- Joins two cross axles at right angles, on the mast and turret of a construction-toy rover.
- Both axles are 4.7 over the tips with arms of 1.88, and their axes meet at one point, the datum. Two arms of each point along the other axle.
- The first passes right through. Along it, neighbouring elements leave -4.1 to +4.0 mm.
- The second ends 4.1 to 4.5 mm from the datum and leads away. A hose may butt against the joint 12 mm out.
- Opposite the second axle, a round element leaves 4.3 mm of room from the datum.
- Square to both axles, the turret's shell leaves 4.2 mm from the datum on one side.
- Neither axle may turn in the joint; both come out by hand.
- It carries less than 10 g, indoors.
- 300,000 a year.

Neither axle may turn, so both holes are crosses. The hub is 7.4 across and 7.8 long, which fits between its neighbours and stays within the 4.3 mm on the far side. The second socket starts 4 mm from the datum. That leaves 1.6 mm of plastic between it and the tips of the first hole. It ends at 12 mm, where the hose begins.

The neck is 6.8 across, a wall of 1 mm at the socket's tips. Toward the mouth a lead-in of 0.15 a side thins that wall, so a 7.6 rim backs it there. Its radius of 3.8 stays within the 4.2 mm that the shell leaves. The hub has a rim at each end as well, and a square plate joins hub and neck.

Each hole clears its axle and pinches two tips by 0.02, enough for such light loads and still loose enough for a child. So fine a pinch needs moulds that hold 0.01, for the axles too; a plain mould's 0.1 would leave an axle loose or stuck. The part is moulded in ABS; slides form both holes and their end faces.

The model, in build123d:

```python
"""Axle connector. A hub with a rim at each end, a square plate, and a neck with a rim at its mouth."""

import math
from functools import cache
from build123d import *

BEAM_W = 7.4
BEAM_T = 7.8
AXLE_D = 4.7
CROSS_D, CROSS_ARM, BAR_HOLE = 4.8, 1.96, 3  # a cross hole clears an axle, but for the two tips that SNUG pinches; its round bore also lets it grip the toy's soft 3.2 rods
SNUG = 0.02
GRIP, LEAD = 2.9, 0.15  # a cross hole is straight for GRIP, then opens by LEAD a side
ARM_L = 12
SOCKET_AT = 4
DRAFT = 0.6
SIDES = (-1, 1)  # the two sides of a parting


def both_sides(half):
    return [*half, *[(x, -y) for x, y in reversed(half)]]


def outline(points):
    """A face through the points, taken counter-clockwise."""
    area = sum(x0 * y1 - x1 * y0 for (x0, y0), (x1, y1) in zip(points, [*points[1:], points[0]]))
    return Face(Wire.make_polygon(points if area > 0 else points[::-1]))


def turned(profile):
    """A body of revolution about Z from (radius, z) points."""
    with BuildPart() as part:
        revolve(Plane.XZ * outline(profile), Axis.Z)
    return part.part


def drafted(face, root, tip, taper=DRAFT):
    """An outline at height root that narrows toward height tip: a rib from its root, a pocket from its mouth."""
    with BuildPart() as part:
        extrude(Plane.XY.offset(root) * face, abs(tip - root), dir=(0, 0, math.copysign(1, tip - root)), taper=taper)
    return part.part


def slab(face, thick):
    """An outline drafted both ways from the parting at z = 0."""
    with BuildPart() as part:
        add([drafted(face, 0, s * thick / 2) for s in SIDES])
    return part.part


@cache
def cross(d, arm, bore=0, pinch=0):
    """A cross d over its tips; the arm along y may be shorter, pinch over its tips."""
    with BuildSketch() as sketch:
        add([Circle(over / 2, mode=Mode.PRIVATE) & Rectangle(d + 1, arm, rotation=angle, mode=Mode.PRIVATE) for over, angle in ((d, 0), (pinch or d, 90))])
        if bore:
            Circle(bore / 2)
    return sketch.sketch.face()


@cache
def cross_socket(depth, grip=GRIP, tight=SNUG):
    """A cross hole from its floor at z = 0 to its mouth at depth, with a lead-in. Only the ends of the arm along y grip."""
    snug, mouth = (cross(CROSS_D + more, CROSS_ARM + more, BAR_HOLE + more, AXLE_D - tight + more) for more in (0, 2 * LEAD))
    with BuildPart() as part:
        extrude(snug, grip, dir=(0, 0, 1))
        loft([Pos(0, 0, grip) * snug, Pos(0, 0, depth) * mouth], ruled=True)
    return part.part


@cache
def cross_hole(thick, tight=SNUG):
    with BuildPart() as part:
        with Locations(Rot(0, 0, 0), Rot(180, 0, 0)):
            add(cross_socket(thick / 2 + 0.1, min(GRIP, thick / 2 - 0.5), tight))
    return part.part


ALONG_X = Plane.YZ.location

r, half, neck, rim = BEAM_W / 2, BEAM_T / 2, 3.4, 1
with BuildPart() as part:
    add(turned(both_sides([(0, half), (r, half), (r, half - rim), (neck, half - rim)])))
    for x0, x1, wide in ((0, SOCKET_AT - 0.5, neck - 0.3), (SOCKET_AT - rim, SOCKET_AT + 0.1, r)):
        add(Rot(90, 0, 0) * slab(outline([(x0, 0.1 - half), (x1, 0.1 - half), (x1, half - 0.1), (x0, half - 0.1)]), 2 * wide))
    add(ALONG_X * turned([(0, SOCKET_AT - 0.5), (neck, SOCKET_AT - 0.5), (neck, ARM_L - 1.2), (r + 0.1, ARM_L - 1.2), (r + 0.1, ARM_L), (0, ARM_L)]))
    add(Pos(SOCKET_AT, 0) * ALONG_X * cross_socket(ARM_L - SOCKET_AT + 0.1, 2 * GRIP), mode=Mode.SUBTRACT)
    add(cross_hole(BEAM_T), mode=Mode.SUBTRACT)

result = part.part
```
